Four acacia seat slats, 45 × 18 mm and 590 mm long between their supports, lie side by side at 69.5 mm pitch on an outdoor lounger, and a user may put 1,600 N through one knee on the middle of any one of them. Design the piece that makes them share this load, 5,000 a year. Measured from the first slat's centreline, a cross rail 36 mm wide runs parallel to the slats at 34.75 mm, its top 17 mm below their undersides; the piece may reach 35 mm outward past the first slat, where a backrest turns, and 30 mm past the fourth, where the frame folds.

Alone, one slat would see 1,600 × 590 / 4 / 2,430 mm³ = 97 MPa, more than acacia's 74 MPa or so. A strip across the middle of all four passes part of the load to the neighbours and to the cross rail.

It is acacia, 17 mm thick, so that it fills the space and lies on the cross rail. It is 40 mm wide and 236.5 mm long, running 14 mm past the outer slats' centrelines, which keeps wood around the end screws and stays inside both limits.

The section is a moulded strip with 3 mm eased edges, cut to length. One 4 mm hole under each slat is countersunk for a 3.5 × 30 mm screw, which leaves 13 mm of screw in an 18 mm slat. The fourth slat has a neighbour on one side only and gets the least help. With four equal slats even a rigid strip leaves it 1/4 + 1.5²/5 = 70% of the load, or 68 MPa, and the cross rail takes none of it, because the strip's far end lifts. That is within a tenth of what breaks average acacia, too little for wood that varies from board to board.

So the designers of the slats and the side rails are asked for a fourth slat 24 mm thick, its top level with the others, with its end sockets to match and a pilot hole 19 mm deep. Being stiffer, it then carries about 85% of the load, but sees only 0.85 × 1,600 × 590 / 4 / 4,320 mm³ = 46 MPa.

The extra 6 mm is let into a rebate in the top of the strip's last 37 mm, which ends 0.5 mm clear of the slat's edge. The strip is 11 mm thick there, so the same screw goes 19 mm into this slat. The strip slides in from the backrest's end, rebate first, because the deeper slat blocks the way from the fold.

The model, in FreeCAD:

```python
"""Head bearer. The origin is in its middle, with y up and z toward the fold; the first slat's centreline is at z = -104.25."""

import FreeCAD as App
import Part
from FreeCAD import Vector

EASE = 3  # radius of the eased edges
SEAT_SLAT_T = 18
SLAT_DROP = 5  # below the edge of rail or stile
SEAT_PITCH = 69.5
HEAD_SLATS, FOOT_SLATS = 4, 12
SLAT_X = [(i + 0.5) * SEAT_PITCH for i in range(-HEAD_SLATS, FOOT_SLATS + 1)]  # the last is the end slat
STILE_H = 40
BEARER_W, BEARER_OVER = 40, 14  # a bearer under the middle of each half shares a knee's load among the slats
BEARER_T = STILE_H - SLAT_DROP - SEAT_SLAT_T  # it lies on the cross rail
SCREW_HEAD = 7
SCREW_HOLE = 4
HEAD_BEARER = (BEARER_W, BEARER_T, BEARER_OVER, SLAT_X[:HEAD_SLATS])
SLAT_W, FOURTH_SLAT_T = 45, 24  # the fourth slat gets the least help, so it is thicker
REBATE_L, REBATE_H = BEARER_OVER + SLAT_W / 2 + 0.5, FOURTH_SLAT_T - SEAT_SLAT_T  # 0.5 clear of that slat's edge


def centred_box(width, height, length, centre=Vector(0, 0, 0)):
    return Part.makeBox(width, height, length, centre - Vector(width / 2, height / 2, length / 2))


def strip(width, height, length):
    """A moulded strip along z."""
    box = centred_box(width, height, length)
    long_edges = [e for e in box.Edges if abs(e.tangentAt(e.FirstParameter).z) > 0.99]
    return box.makeFillet(EASE, long_edges)


def middle(places):
    return (places[0] + places[-1]) / 2


def screwed_strip(width, thickness, over, places):
    body = strip(width, thickness, places[-1] - places[0] + 2 * over)
    up = Vector(0, 1, 0)
    for z in places:
        start = Vector(0, -thickness / 2, z - middle(places))
        hole = Part.makeCylinder(SCREW_HOLE / 2, thickness + 1, start, up)
        countersink = Part.makeCone(SCREW_HEAD / 2, 0, SCREW_HEAD / 2, start, up)  # 90 degrees
        body = body.cut(hole.fuse(countersink))
    return body


def rebate(width, thickness, over, places):
    """What the fourth slat takes off the top of the strip, at the fold end."""
    end = (places[-1] - places[0]) / 2 + over
    return centred_box(2 * width, 2 * REBATE_H, 2 * REBATE_L, Vector(0, thickness / 2, end))


result = screwed_strip(*HEAD_BEARER).cut(rebate(*HEAD_BEARER))
Part.show(result)
```
